This deck bridges a lifting robot's side walls and guides its lift. Coordinates: x forward, y left, from the robot's centre, in mm.

- Walls: 10 thick at y = ±197, tops 192 above the floor; M5 threads at x = −205, −60, 0, 75 and 5 mm pin holes at x = 35, with a round pin on the left and on the right a diamond pin, which leaves y free.
- Two flanged post bearings, from above, at (70, 95) and (−70, −95): body 52, four M6 on radius 32. Together they bring 360 N m about the vertical.
- Camera hung at the centre: four M3 on a 48 square.
- Covers' M5 screws, seated 200 above the floor, at (92, ±256), (−103, ±256), (−222, ±206).
- Switch bracket below: M4 at (−78, −45), (−62, −45).
- Rods underneath rise to 191. Lifting links pass at |y| = 123 to 138, ahead of x = 115 and behind x = −107. The lift frame's lugs, which they carry, come down to 194.5 at |x| = 127 to 153, |y| = 140 to 160. The lift gear rises to 197.5 at x = −195 to −138, y = 90 to 115. The turntable's drive comes down to 146, ahead of x = 100 on the right and of x = 160 on the left.
- 1,000 yearly.

All the fixings lie at two levels, 192 mm below and 200 mm above, so one flat plate of 8 mm S235 serves them without spacers. It is laser cut, then drilled, tapped and reamed in a jig, since the post bearings must stand true to each other.

The outline joins the points that matter. A band 96 mm wide crosses between the walls, with a lobe of 42 mm radius round each post. Strips run along both wall tops, and short arms reach the covers' screws. The rest is left open for the lifting links and their lugs, the lift gear and the turntable's drive.

The turntable's 360 N m tries to twist the plate on the walls. Two pins, 394 mm apart, hold it with 360/0.394 = 0.91 kN each, so the eight M5 screws can have 5.5 mm clearance holes. The pin holes are blind from below, which keeps the pins captive.

The bearings' holes are 52.2 mm, and their M6 threads are cut in the plate itself. It is zinc plated, masked at the fits.

The part in FreeCAD (millimetres):

```python
"""Guide deck. Bridges the side walls: it carries the linear bearings, the floor camera and the covers. z = 0 is its underside, 192 above the floor."""

import math
import FreeCAD as App
import Part
from FreeCAD import Vector

FRONT, REAR = 1, -1
LEFT, RIGHT = 1, -1
ENDS, SIDES = (FRONT, REAR), (LEFT, RIGHT)
COVER_SCREWS = {FRONT: [(92, 256), (300, 110)], REAR: [(-103, 256), (-222, 206)]}
CAMERA_SCREW = 24
STEEL_T = 10
SLOT_PLAY = 0.2
SIDE_Y = 192
GUIDE_T, GUIDE_W, GUIDE_SCREWS, GUIDE_DOWEL_X = 8, 96, (-205, -60, 0, 75), 35
CRANK_Y = 140
POST_AT = (70, 95)
LINEAR_D = 52
LINEAR_SCREW_R = 32
LIMIT_Y = -60


def polar(radius, angle, about=(0, 0)):
    return about[0] + radius * math.cos(math.radians(angle)), about[1] + radius * math.sin(math.radians(angle))


def circle_of(radius, count, start=0, about=(0, 0)):
    return [polar(radius, start + 360 * k / count, about) for k in range(count)]


def tan(angle):
    return math.tan(math.radians(angle))


def both(points):
    """The points, and their mirror images on the other side."""
    return [(x, side * y) for x, y in points for side in SIDES]


def square_of(half, about=(0, 0)):
    return [(about[0] + u * half, about[1] + v * half) for u in (-1, 1) for v in (-1, 1)]


UP = Vector(0, 0, 1)
CLEAR = {3: 3.4, 4: 4.5, 5: 5.5, 6: 6.6, 8: 9, 10: 11}  # ISO 273 medium
DOWEL_SEAT = 9
DECK_DOWEL_L = 14


def through(points, d):
    return [Part.makeCylinder(d / 2, GUIDE_T, Vector(x, y, 0)) for x, y in points]


def reamed(points, d, depth):
    """Blind dowel holes from the underside, with the drill's point beyond the reamed length."""
    r, core, deep = d / 2, round(d - 0.2, 1) / 2, depth + 0.5
    profile = [(0, 0), (r, 0), (r, depth), (core, depth), (core, deep), (0, deep + core * tan(31)), (0, 0)]
    face = Part.Face(Part.makePolygon([Vector(x, 0, z) for x, z in profile]))
    tool = face.revolve(Vector(0, 0, 0), UP, 360)
    return [tool.translated(Vector(x, y, 0)) for x, y in points]


def block(w, h, at=(0, 0)):
    """A rectangular piece of the deck, centred on a point."""
    return Part.makeBox(w, h, GUIDE_T, Vector(at[0] - w / 2, at[1] - h / 2, 0))


def uprights(shape):
    """The edges between the underside and the top."""
    return [e for e in shape.Edges if math.isclose(e.CenterOfMass.z, GUIDE_T / 2, abs_tol=1e-5)]


def lever(a, ra, b, rb):
    """Two circles and the web between them."""
    along = math.degrees(math.atan2(b[1] - a[1], b[0] - a[0]))
    spread = math.degrees(math.acos((ra - rb) / math.dist(a, b)))
    a1, a2, a3 = [Vector(*polar(ra, along + t, a), 0) for t in (spread, 180, -spread)]
    b1, b2, b3 = [Vector(*polar(rb, along + t, b), 0) for t in (-spread, 0, spread)]
    outline = Part.Wire([
        Part.Arc(a1, a2, a3).toShape(),
        Part.LineSegment(a3, b1).toShape(),
        Part.Arc(b1, b2, b3).toShape(),
        Part.LineSegment(b3, a1).toShape(),
    ])
    return Part.Face(outline).extrude(UP * GUIDE_T)


POSTS = [(end * POST_AT[0], end * POST_AT[1]) for end in ENDS]
SIDE_MID = SIDE_Y + STEEL_T / 2
GUIDE_POINTS, GUIDE_DOWELS = both([(x, SIDE_MID) for x in GUIDE_SCREWS]), both([(GUIDE_DOWEL_X, SIDE_MID)])
LINEAR_SCREWS = [at for post in POSTS for at in circle_of(LINEAR_SCREW_R, 4, 45, post)]
LIMIT_SCREWS = [(-POST_AT[0] + way * 8, LIMIT_Y + 15) for way in (-1, 1)]
GUIDE_HOLES = [
    *through(GUIDE_POINTS, CLEAR[5]),
    *reamed(GUIDE_DOWELS, 5.03, DECK_DOWEL_L - DOWEL_SEAT + 0.2),
    *through(square_of(CAMERA_SCREW), CLEAR[3]),
    *through(LINEAR_SCREWS, 6),
    *through(both([COVER_SCREWS[FRONT][0], *COVER_SCREWS[REAR]]), 5),
    *through(LIMIT_SCREWS, 4),
]

edge = 12
head, tail = COVER_SCREWS[FRONT][0][0] + edge, COVER_SCREWS[REAR][1][0] - edge
tip = COVER_SCREWS[FRONT][0][1] + edge

limit_pad = block(GUIDE_W / 2, GUIDE_W / 2, (-POST_AT[0] + 6, LIMIT_Y + 6))
pieces = [lever((0, 0), GUIDE_W / 2 - 2, post, LINEAR_SCREW_R + 10) for post in POSTS]
pieces.append(limit_pad.makeFillet(edge, uprights(limit_pad)))
for side in SIDES:
    pieces.append(block(head - tail, 3 * edge - 2, ((head + tail) / 2, side * (SIDE_MID + 5))))
    for x, y in (COVER_SCREWS[end][0] for end in ENDS):
        pieces.append(block(2 * edge, y - SIDE_MID + 2 * edge - 6, (x, side * (y + SIDE_MID + 6) / 2)))
deck = block(GUIDE_W, 2 * SIDE_MID).multiFuse(pieces).removeSplitter()

# Outer corners of the cover rims
corners = []
for e in uprights(deck):
    x, y = e.CenterOfMass.x, abs(e.CenterOfMass.y)
    if min(abs(x - head), abs(x - tail), abs(y - tip)) < 1e-4:
        corners.append(e)
deck = deck.makeFillet(6, corners)

# Inner corners between the rims and the middle
corners = []
for e in uprights(deck):
    x, y = abs(e.CenterOfMass.x), abs(e.CenterOfMass.y)
    if abs(x - GUIDE_W / 2) < 1e-4 and CRANK_Y < y < SIDE_Y:
        corners.append(e)
deck = deck.makeFillet(20, corners)

result = deck.cut(through(POSTS, LINEAR_D + SLOT_PLAY) + GUIDE_HOLES)
Part.show(result)
```
